This shell closes the neck of a toy centipede from below. Datum: the floor under the neck's front pivot; x forward, y left, mm.

The upper shell, 29.6 wide, meets it at z 9, with bosses for 1.7 x 6 screws at (-8, ±7.5). The head's tongue, an eye 8 across, lies round the pivot with its underside at z 10.8. In running its rear edge bears down; held out by the head, the toy presses its front edge with about 15 N. The next segment swings 15 degrees about x -27.5, its nose reaching x -19.1 within 6 of the middle.

It also houses a charging socket, 5 x 5 x 6.5, at x -6.8, and a switch, 3.7 x 8.6 x 3.5, at x -14.4, whose 1.5 mm knob slides 2 across. Both stand at z 5.2 and are used from below. Four leads pass in a soft sleeve, 2.5 across and 2 long, from (-11.7, -4) forward at z 9.8. Leg roots rest on the rim. 100,000 yearly.

Socket and switch both work from below and drop in from above, so two open pockets hold them and the upper shell can shut them in. The pockets are 0.1 mm wider than the parts and rise to z 7.2. Ribs tie them to each other and to the screw bosses, so a plug pulled out hardly flexes the floor. Openings of 4 mm and 3 x 5.4 mm let the plug and the knob through.

A boss 5 mm across shuts the pivot at z 10.65, 0.15 mm below the tongue, which stays free to turn. A small rest at x -3 rises the last 0.15 mm and carries the running load. The boss is cored to avoid a thick lump.

The leads' sleeve is squeezed into a slot 2 mm wide, so a pull ends there and not at the solder. The shell is ABS with 1.2 mm walls, injection moulded and drawn straight, without slides.

The part in CadQuery (millimetres):

```python
"""Neck belly."""

import math
import cadquery as cq

WALL = 1.2
DRAFT = 1
SEAM = 9  # top shells meet belly shells at this height
CLEAR_D = 1.9
RECESS_D = 3.4
RECESS_BOSS_D = 5.3
SCREW_GRIP = 2.2  # from the screw's seat to the boss that it bites in
PIVOT_GAP = 4.5  # from a shell's rear edge to the next post
EDGE_R = 115  # rear edges are arcs in plan
SHOULDER_D = 5
TONGUE_Z = (10.8, 13.4)  # underside and top
TONGUE_PLAY = 0.3
REST_X = 3
REST_L = 1.9
SOCKET_FLOOR = 5.4
PITCH = 27.5
BELLY_NOSE = 6.5
SCREWS = [(-8, 7.5), (-8, -7.5)]
# sections of the shell: x, half width, depth below the seam
LOBES = [
    [(9, 10, 3.4), (4.5, 12.6, 4.1), (0, 14.2, 5.3), (-4, 14.8, 5.7), (-8, 14.8, 5.8), (-11.8, 14.4, 5.8)],
    [(-10.6, 13.7, 5.3), (-14, 14.1, 5.5), (-17.5, 14.5, 5.8), (-21, 14.6, 5.9), (-24, 14.4, 6.05)],
]
NECK_ROOM = [(9, 9.9, 3.4), (4.5, 12.45, 4.1), (0, 14.05, 5.2), (-4, 14.6, 5.6), (-8, 14.4, 5.55),
             (-11.5, 13.9, 5.35), (-14.5, 14.05, 5.45), (-17.5, 14.4, 5.7), (-21, 14.55, 5.85), (-24, 14.4, 6.05)]
SOCKET_X = -6.8
SOCKET_OPENING = 4
SOCKET_W = 5
SWITCH_X = -14.4
SWITCH_OPENING = (3, 5.4)
SWITCH_BODY = (3.7, 8.6)
NECK_SEAT = 5.2  # socket and switch stand at this height
SLEEVE_D = 2.5
SLEEVE_L = 2
SLEEVE_GRIP = 0.5
NECK_SLEEVE = (-11.7, -4, 9.8)
LEAN = math.tan(math.radians(DRAFT))
ROOF = 34


def stud(at, d, z0, z1):
    """A round boss or core pin, d across at z0 and growing with its draft toward z1."""
    h = abs(z1 - z0)
    return cq.Solid.makeCone(d / 2, d / 2 + LEAN / 2 * h, h, cq.Vector(*at, z0), cq.Vector(0, 0, z1 - z0))


def rib(at, length, width, z0, z1, lean=LEAN / 2):
    """A rib or pocket, length x width at z0 and growing with its draft toward z1."""
    h, way = abs(z1 - z0), math.copysign(1, z1 - z0)
    corner = cq.Vector(at[0] - length / 2, at[1] + way * width / 2, z0)
    wedge = cq.Solid.makeWedge(length, h, width, -lean * h, -lean * h, length + lean * h, width + lean * h)
    return wedge.moved(cq.Location(corner, cq.Vector(1, 0, 0), way * 90))


def mirrored(points):
    return [(x, -y, z) for x, y, z in reversed(points)]


def belly_section(row, inset, above=0.0):
    """Across a belly shell: two round bilges and a slightly cambered floor."""
    x, w, depth = row
    head, low, flat = 0.5 + inset + above, SEAM - depth + inset + 0.3, w - 5.2
    bilge = [
        (x, w - inset + 0.03 * head, SEAM + head),
        (x, w - inset - 0.1, SEAM - 0.55 * (depth - inset)),
        (x, w - inset - 1.1, low + 0.6 * (4.1 - inset) / flat),
        (x, flat, low),
    ]
    curves = [bilge, [bilge[-1], (x, 0, low - 0.6), (x, -flat, low)], mirrored(bilge)]
    edges = [cq.Edge.makeBezier([cq.Vector(*p) for p in curve]) for curve in curves]
    edges.append(cq.Edge.makeLine(cq.Vector(*curves[-1][-1]), cq.Vector(*bilge[0])))
    return cq.Wire.assembleEdges(edges)


def belly_skin(rows, inset=0.0, above=0.0):
    """The outside below the seam; with an inset, what lies that far inside it."""
    return cq.Workplane(obj=cq.Solid.makeLoft([belly_section(row, inset, above) for row in rows]))


# What trims the shell's ends, narrowing downward with the draft
reach = 20
rear = PIVOT_GAP - PITCH
corner = rear + EDGE_R - math.sqrt(EDGE_R ** 2 - reach ** 2)
plan = (
    cq.Workplane(cq.Plane(origin=(0, 0, SEAM), xDir=(1, 0, 0), normal=(0, 0, -1)))
    .moveTo(corner, -reach)
    .lineTo(BELLY_NOSE, -reach)
    .lineTo(BELLY_NOSE, reach)
    .lineTo(corner, reach)
    .threePointArc((rear, 0), (corner, -reach))
    .close()
    .extrude(15, taper=DRAFT)
)

# The pivot's boss, with the rest under the tongue
underside, top = TONGUE_Z
inside = (
    cq.Workplane(obj=stud((0, 0), SHOULDER_D, underside - TONGUE_PLAY / 2, 0))
    .union(rib((-REST_X, 0), REST_L, WALL, underside, 0))
)
for at in SCREWS:
    inside = inside.union(stud(at, RECESS_BOSS_D, SEAM, 0))

# pockets for the socket and the switch, tied to the bosses
pockets, rim = [((SOCKET_X, 0), SOCKET_W, SOCKET_W), ((SWITCH_X, 0), *SWITCH_BODY)], NECK_SEAT + 2
for at, a, b in pockets:
    inside = inside.union(rib(at, a + 2 * WALL, b + 2 * WALL, rim, 0))
inside = (
    inside.union(rib(((SOCKET_X + SWITCH_X) / 2, 0), 4, 6.5, rim, 0))
    .union(rib((SOCKET_X - 1, 0), 3, 11, rim, 0))
    .union(rib((-2.7, 0), 2, 3, rim, 0))
)

# a fork between them grips the leads' sleeve
x, y, height = NECK_SLEEVE
r = (SLEEVE_D - SLEEVE_GRIP) / 2  # narrower than the sleeve, so that it shuts on the leads
mouth = ROOF - height
spread = r + 0.02 * mouth
sleeve_slot = (
    cq.Workplane("YZ", origin=(x - 2, y, height))
    .moveTo(-r, 0)
    .threePointArc((0, -r), (r, 0))
    .lineTo(spread, mouth)
    .lineTo(-spread, mouth)
    .close()
    .extrude(SLEEVE_L + 3)
)
fork = cq.Workplane(obj=rib((x + SLEEVE_L / 2, y), WALL, SLEEVE_D + 2, height + SLEEVE_D / 2, 0)).cut(sleeve_slot)
inside = inside.union(fork)

# The shell, and what stands out past its rim
room = belly_skin(NECK_ROOM, WALL).cut(inside)
above_seam = cq.Workplane("XY", origin=(0, 0, SEAM)).box(60, 60, 20, centered=(True, True, False))
shell = (
    belly_skin(LOBES[0])
    .union(belly_skin(LOBES[1], above=0.2))
    .intersect(plan)
    .cut(room)
    .union(inside.intersect(above_seam))
)

# What is sunk into the belly from below
for at in SCREWS:
    shell = shell.cut(stud(at, RECESS_D, SEAM - SCREW_GRIP, 0))
shell = (
    shell.cut(stud((SOCKET_X, 0), SOCKET_OPENING, NECK_SEAT, 0))
    .cut(rib((SWITCH_X, 0), *SWITCH_OPENING, NECK_SEAT, 0, 0.1))
    .cut(cq.Workplane("XY").pushPoints(SCREWS).circle(CLEAR_D / 2).extrude(SEAM + 0.1))
    .cut(stud((0, 0), 2.4, SOCKET_FLOOR, top))
)
for at, a, b in pockets:
    shell = shell.cut(rib(at, a + 0.1, b + 0.1, NECK_SEAT, SEAM))

result = shell
```
